Eight of these posts hold the top plate of a drone frame 35 mm above its bottom plate, which makes 2,400 a year. From below, an M3 x 10 screw passes a 3 mm plate. From above, an M3 x 8 passes a 2 mm plate. The upper screw is dry and removed often, the lower one has a thread-lock patch and stays.

On six posts a soft sleeve is pushed along the full length and has to stay by grip alone. Its bore is 5.3 mm round, with three flats 2.35 mm from the axis, and the flats should be stretched by 0.1 to 0.2 mm. The battery presses the top plate with 45 N, shared by at least four posts. The frame is used outdoors and crashes often.

A smooth round bar, 5 mm across, pushes each of the sleeve's flats out by 0.15 mm and still passes the 5.3 mm bore. Hexagonal stock would give a spanner hold, but its corners would meet the flats at random. The lower screw's patch holds the round post instead while the upper screw is undone.

It is turned from aluminium 6061-T6 and anodised black against weather. The screws enter 7 mm from below and 6 mm from above, so both ends are tapped 8 mm deep, with the core drilled to 10. That makes the post the same either way up and leaves over 13 mm solid in the middle.

Around the thread the section is π/4 x (5² − 3²) = 12.6 mm². A quarter of 45 N puts about 1 MPa on it, so thread and grip set the size. The end edges are broken by 0.3 mm, which helps the sleeves on.

The part in CadQuery (millimetres):

```python
"""Standoff."""

import math
import cadquery as cq

STANDOFF_D, STANDOFF_L = 5, 35
M3 = 3
M3_CORE = 2.5
TAP_DEPTH, CORE_DEPTH, DRILL_POINT, EDGE_BREAK = 8, 10, 118, 0.3  # at both ends; the drill point in degrees

length = STANDOFF_L

point = M3_CORE / 2 / math.tan(math.radians(DRILL_POINT / 2))
bar = cq.Workplane("XY").circle(STANDOFF_D / 2).extrude(length).edges("%CIRCLE").chamfer(EDGE_BREAK)

hole = [(0, 0), (M3 / 2, 0), (M3 / 2, TAP_DEPTH), (M3_CORE / 2, TAP_DEPTH), (M3_CORE / 2, CORE_DEPTH), (0, CORE_DEPTH + point)]
for end, way in ((0, 1), (length, -1)):
    bar = bar.cut(
        cq.Workplane("XZ")
        .polyline([(r, end + way * depth) for r, depth in hole])
        .close()
        .revolve(360, (0, 0, 0), (0, 1, 0))
    )

result = bar
```
